- Sets where the table of an air cylinder stops; one at each end, 3,000 a year.
- It screws through a bridge 19 mm thick, tapped M6. A lock nut, 3 mm thick, sits on the bridge's inner face, which is the datum.
- The table carries a hardened steel stopper. At full stroke this stands 3.5 mm in front of the datum, and the bolt must be able to catch it anywhere from there to at least 13.5 mm.
- Load: 393 N held, with a light landing before it, 2.5 million times.
- It is adjusted by hand tool from behind the bridge, where at least 25 mm is free for it.
- Paper dust and damp hands.

Strength is no problem: 393 N on an M6 thread is 393 / 20.1 = 20 MPa. The tip matters more, because it meets a hardened face millions of times, and any wear there shifts the end position. So the bolt is C45 with a hardened tip. Its face is 4.6 mm across inside a 0.7 mm chamfer and sees 24 MPa.

It is threaded over its whole 46 mm, so bridge and nut can grip it anywhere. Set 15.5 mm in front of the datum, it still stands 46 - 15.5 - 19 = 11.5 mm out behind the bridge, within easy reach. Backed out to 3.5 mm, it stands 23.5 mm out, inside the free space.

There is no head. A 3 mm hexagon socket, 3.5 mm deep, takes the key at the rear end. The bolt is turned and threaded from bar, broached, hardened at the tip and nickel plated against rust.

CAD program (FreeCAD, mm):

```python
"""Stop bolt. z = 0 is its hardened tip."""

import math

import FreeCAD as App
import Part
from FreeCAD import Vector

M6 = (6, 1)
CHIP_ROOM = 0.6  # pilot hole under a broached socket
BOLT_L, BOLT_EDGE, BOLT_SOCKET = 46, 0.7, (3, 3.5)


def hex_socket(z, key, depth):
    r = key / 2 / math.cos(math.radians(30))
    corners = [
        Vector(r * math.cos(math.radians(a)), r * math.sin(math.radians(a)), z)
        for a in range(0, 360, 60)
    ]
    socket = Part.Face(Part.makePolygon(corners + corners[:1]))
    return socket.extrude(Vector(0, 0, -depth))


key, depth = BOLT_SOCKET
bolt = Part.makeCylinder(M6[0] / 2, BOLT_L)
bolt = bolt.makeChamfer(BOLT_EDGE, [e for e in bolt.Edges if isinstance(e.Curve, Part.Circle)])
bolt = bolt.cut(hex_socket(BOLT_L, key, depth))
bolt = bolt.cut(
    Part.makeCylinder(key / 2, depth + CHIP_ROOM, Vector(0, 0, BOLT_L), Vector(0, 0, -1))
)

result = bolt.removeSplitter()
Part.show(result)
```
